Inside each telescopic table leg, a guide block backs the glides that run on the outer tube and steadies a fixed 22 mm tube on the leg's axis; 1200 are needed a year. It sits in a square steel tube of 61 bore with R11.5 corners, 12 or 130 mm above the tube's end, measured to the block's middle. On two adjacent walls, glide stems of 4.8 reach 4 mm inside at ±11 from the centre line. Through the other two walls, one with a weld bead inside, pass sprung heads of 13.8, 3.5 thick, also at ±11, with stems 8.8 across and 3.5 long. Their springs are 8 across, 9 long when fitted, 60 N each. The outer tube's face is 33.5 from the axis, and a head may give only 0.5 before it stops solid. Side load reaches about 1800 N, in grease.

The block must locate on two walls and stay clear of the weld bead on another. I make it 60 square in the 61 bore and set it 0.5 off the axis both ways, so it lies on the fixed walls and stands 1 mm off the others.

Its sprung faces are then 29.5 from the axis: 33.5 less the 3.5 head and 0.5 of give. Past that the head rests on the block. Two heads share 1800 N over about 86 mm² each, 10.5 MPa, which acetal bears, and it can rub along the 22 mm tube without harm.

Spring pockets are 9 across and 12 deep; the fixed stems get 5 mm holes. The bore is 23.5, so the 22 tube is steadied without rubbing all round. Height is 20, which leaves 2 mm to the tube's end at the lower place. A solid block this thick would sink if moulded, so it is milled from plate, and the pockets are drilled in a jig.

The model, in build123d:

```python
"""Leg slider. Hangs in the inner leg on the glides' stems; it seats their springs and steadies the nut tube."""

from build123d import *

INNER, INNER_R, INNER_WALL = 65, 13.5, 2  # the square tube's width, outer corner radius and wall; it nests 1 inside the outer tube
SLIDER_L = 20
SLIDER_CLEAR = 1
GLIDE_SHIFT = 11
FIXED_STEM, SPRUNG_STEM, GLIDE_GIVE = (5, 6), (9, 3.5), 0.5  # hole and length; the sprung glides follow the raw tube's size, bow and twist, and stop on the slider under a heavy load
GLIDE_FITTED = 9
NUT_TUBE_D = 22
DOWN = (Align.CENTER, Align.CENTER, Align.MAX)


def holes(points, d, z, depth=None, plane=Plane.XY):
    """Holes down from height z of a plane; without a depth, right through."""
    with Locations(*[plane.location * Pos(x, y, z) for x, y in points]):
        Cylinder(d / 2, depth or 400, align=DOWN if depth else Align.CENTER, mode=Mode.SUBTRACT)


GLIDE_SPOTS = [(s * GLIDE_SHIFT, 0) for s in (-1, 1)]
SPRUNG_SIDES, FIXED_SIDES = [[Rot(0, 0, angle) * Plane.YZ.location for angle in pair] for pair in ((0, 90), (180, 270))]
INNER_BORE = INNER - 2 * INNER_WALL
SLIDER_FACE, SLIDER_HOLE, SLIDER_LEAD = INNER_BORE / 2 - SLIDER_CLEAR, NUT_TUBE_D + 1.5, 0.5
SPRING_POCKET = SPRUNG_STEM[1] - GLIDE_GIVE + GLIDE_FITTED


def slider_outline():
    """It lies on the inner leg's two fixed walls and stands clear of the others, one of which has the weld bead."""
    with BuildSketch(mode=Mode.PRIVATE) as outline:
        with Locations((-SLIDER_CLEAR / 2, -SLIDER_CLEAR / 2)):
            RectangleRounded(INNER_BORE - SLIDER_CLEAR, INNER_BORE - SLIDER_CLEAR, INNER_R)
    return outline.sketch


with BuildPart() as slider:
    extrude(slider_outline(), amount=SLIDER_L / 2, both=True)
    chamfer(slider.edges().group_by(Axis.Z)[0] + slider.edges().group_by(Axis.Z)[-1], SLIDER_LEAD)
    holes([(0, 0)], SLIDER_HOLE, 0)
    for side in FIXED_SIDES:
        holes(GLIDE_SPOTS, FIXED_STEM[0], INNER_BORE / 2, FIXED_STEM[1], Plane(side))
    for side in SPRUNG_SIDES:
        holes(GLIDE_SPOTS, SPRUNG_STEM[0], SLIDER_FACE, SPRING_POCKET, Plane(side))

result = slider.part
```
